Four microswitches round a joystick's shaft need one carrier that also joins them to a five-wire lead. Seen from the switches' side, in mm from the shaft's axis, the first switch covers x 11 to 26.9 and y -4.8 to 23, with 3.1 mm holes at (13.8, 20.2) for a 3 mm locating peg and at (24.1, -2) for a 2.9 mm screw, and 1.1 mm terminals at (28.4, 12) and (20, 24.6); the others follow at quarter turns. A 15 mm cup on the shaft passes through at assembly, and in use its rim swings out to 10.2 mm from the axis, 0.3 mm from the carrier's face. The lead's plug needs a 10 x 20 mm place clear of the switches. Signals are 3.3 V; 3,000 a year.

A printed circuit board holds the switches and wires them in one piece. Glass-epoxy FR4, 1.6 mm thick, is the ordinary choice and stiff enough when clamped against the switches.

The outline starts as a 60 mm square. That leaves just under 1 mm of board outside the outermost terminal holes, so it can't shrink. A tab on one side runs out to 42 mm from the axis and is 22 mm wide, which puts the plug beyond the switch bodies. Five plated 1 mm holes at 2.5 mm pitch, from (37, 14) to (37, 24), take a five-pin JST XH header there. Without them the lead couldn't be joined to the board.

The centre hole is 22 mm. The cup passes at assembly, and its swinging rim keeps 0.8 mm from the edge.

The eight peg and screw holes are 3.1 mm, 0.05 mm a side on the pegs, so the switches sit where the lever needs them. Terminal holes are 1.3 mm for 1.1 mm pins. Corners are rounded to 2 mm for the router.

CAD program (FreeCAD, mm):

```python
"""Switch board."""

import FreeCAD as App
import Part
from FreeCAD import Vector

ACTUATOR_R = 7.4
BOARD_T = 1.6
SWITCH_BOARD_W = 60
SWITCH_BOARD_HOLE = 22
MICRO_GAP = 0.8
MICRO_NOSE = 2.8
PEG_HOLE = 3.1
MICRO_HOLES, MICRO_PINS, PIN_HOLE = [(2.8, 20.2), (13.1, -2)], [(17.4, 12), (9, 24.6)], 1.3
MICRO_AT = [
    App.Placement(Vector(0, 0, 0), App.Rotation(Vector(0, 0, 1), 90 * k))
    * App.Placement(Vector(ACTUATOR_R + MICRO_GAP + MICRO_NOSE, 0, 0), App.Rotation())
    for k in range(4)
]
LEAD_TAB = (42, 8)
LEAD_XY, LEAD_PINS, HEADER_PITCH, HEADER_HOLE = (37, 14), 5, 2.5, 1  # the lead's JST XH header, from pin 1


def on_switches(points):
    """Points of one microswitch, for all four, in the switch board's frame."""
    return [at.multVec(Vector(x, y, 0)) for at in MICRO_AT for x, y in points]


def holes(diameter, points):
    return [Part.makeCylinder(diameter / 2, BOARD_T, point) for point in points]


half = SWITCH_BOARD_W / 2
corners = [(-half, -half), (half, -half), (half, LEAD_TAB[1]), LEAD_TAB, (LEAD_TAB[0], half), (-half, half)]
outline = Part.makePolygon([Vector(x, y, 0) for x, y in corners + corners[:1]])
board = Part.Face(outline).extrude(Vector(0, 0, BOARD_T))
board = board.makeFillet(2, [e for e in board.Edges if e.BoundBox.ZLength > BOARD_T / 2])
result = board.cut(
    holes(SWITCH_BOARD_HOLE, [Vector(0, 0, 0)])
    + holes(PEG_HOLE, on_switches(MICRO_HOLES))
    + holes(PIN_HOLE, on_switches(MICRO_PINS))
    + holes(HEADER_HOLE, [Vector(LEAD_XY[0], LEAD_XY[1] + k * HEADER_PITCH, 0) for k in range(LEAD_PINS)])
)
Part.show(result)
```
